Job: carry a driverless truck's low-voltage electronics above its battery. One a truck, 300 a year.

Datum: the rear face of the bulkhead it hangs on, and the ground. A counterweight stands 272.7 mm behind that face. The bulkhead is 12.7 mm thick, with four 6.6 mm holes at z 858, at x -240, -70, 100 and 270 from the centre line; M6 x 20 screws come through from the far side. The battery lies 22 to 222 mm behind the face. Its top is at z 817, and its plug reaches z 843 with leads beside it.

Four cased units and a circuit board need a level surface at z 883, from x -296 to 316 and from 37 to 252 mm behind the face. They fix with M5 and M3 screws from above; nobody can reach underneath. Together they weigh about 3 kg, and the converter gives off up to 25 W. Allow for 3 g jolts.

Nobody can hold a nut under the tray, so the sheet itself must take the threads. At 6.35 mm it has almost eight turns of M5 thread. In aluminium 5052 that thickness bends without cracking at an inside radius of 9.5 mm, and left bare it spreads the converter's heat: at 4 W/m²K, some 0.34 m² of surface sheds 25 W at a rise of about 20 K.

The tray is 630 mm wide with a 45 mm flange turned down front and rear. The front flange is tapped M6 for the bulkhead's screws. The rear one hangs free, 3 mm short of the counterweight, and stiffens the open edge. Both pass clear of the battery, and 34 mm remain over its plug for the leads.

Between the bends the level part runs from 16 to 254 mm behind the bulkhead, just enough for all units. Tray and units weigh about 7 kg; at 3 g they stress the front bend by only some 7 MPa.

CAD program (CadQuery, mm):

```python
"""Control tray, drawn where it sits in the truck: x from the centre line, y from the truck's body end, z from the ground.

The bulkhead's rear face is at y = 437.7 (BAY_Y), and y grows toward the counterweight.
"""

import cadquery as cq

T6 = 6.35
T13 = 12.7
T100 = 101.6
SIDES = (1, -1)
BULKHEAD_Y = 425
REAR_WALL_Y = 812
BAY_Y = BULKHEAD_Y + T13
REAR_WEIGHT_Y = REAR_WALL_Y - T100
TRAY_Z, TRAY_X = 883, (-300, 330)
TRAY_SCREWS, TRAY_R = [(x, TRAY_Z - 25) for x in (-240, -70, 100, 270)], 1.5 * T6
LOGIC_UNITS = {"Vehicle controller": (-165, 525, 195, 100, 50), "Safety controller": (-190, 650, 180, 80, 60), "Network router": (0, 650, 120, 80, 40), "Converter": (225, 650, 150, 80, 40)}  # x, y, length, width, height
BOARD = (200, 525)
BOARD_L = 150
BOARD_W = 90
BOARD_HOLES = [(s * (BOARD_L / 2 - 5), t * (BOARD_W / 2 - 5)) for s in SIDES for t in SIDES]


def block(y0, y1, top, radius):
    """A block as long as the tray, with its two long top edges rounded."""
    return (
        cq.Workplane("YZ", origin=(TRAY_X[0], y0, TRAY_Z - 45))
        .rect(y1 - y0, top - (TRAY_Z - 45), centered=False)
        .extrude(TRAY_X[1] - TRAY_X[0])
        .edges("|X and >Z")
        .fillet(radius)
    )


def shifted(places, u, v):
    return [(a + u, b + v) for a, b in places]


def unit_screws(length):
    return [(s * (length / 2 + 8), 0) for s in SIDES]


taps = [p for x, y, length, _, _ in LOGIC_UNITS.values() for p in shifted(unit_screws(length), x, y)]
top = cq.Workplane("XY", origin=(0, 0, TRAY_Z))
front = cq.Workplane("XZ", origin=(0, BAY_Y, 0))

result = (
    block(BAY_Y, REAR_WEIGHT_Y - 3, TRAY_Z, TRAY_R + T6)
    .cut(block(BAY_Y + T6, REAR_WEIGHT_Y - 3 - T6, TRAY_Z - T6, TRAY_R))
    .copyWorkplane(top)
    .pushPoints(taps)
    .hole(5, T6)
    .copyWorkplane(top)
    .pushPoints(shifted(BOARD_HOLES, *BOARD))
    .hole(3, T6)
    .copyWorkplane(front)
    .pushPoints(TRAY_SCREWS)
    .hole(6, T6)
)
```
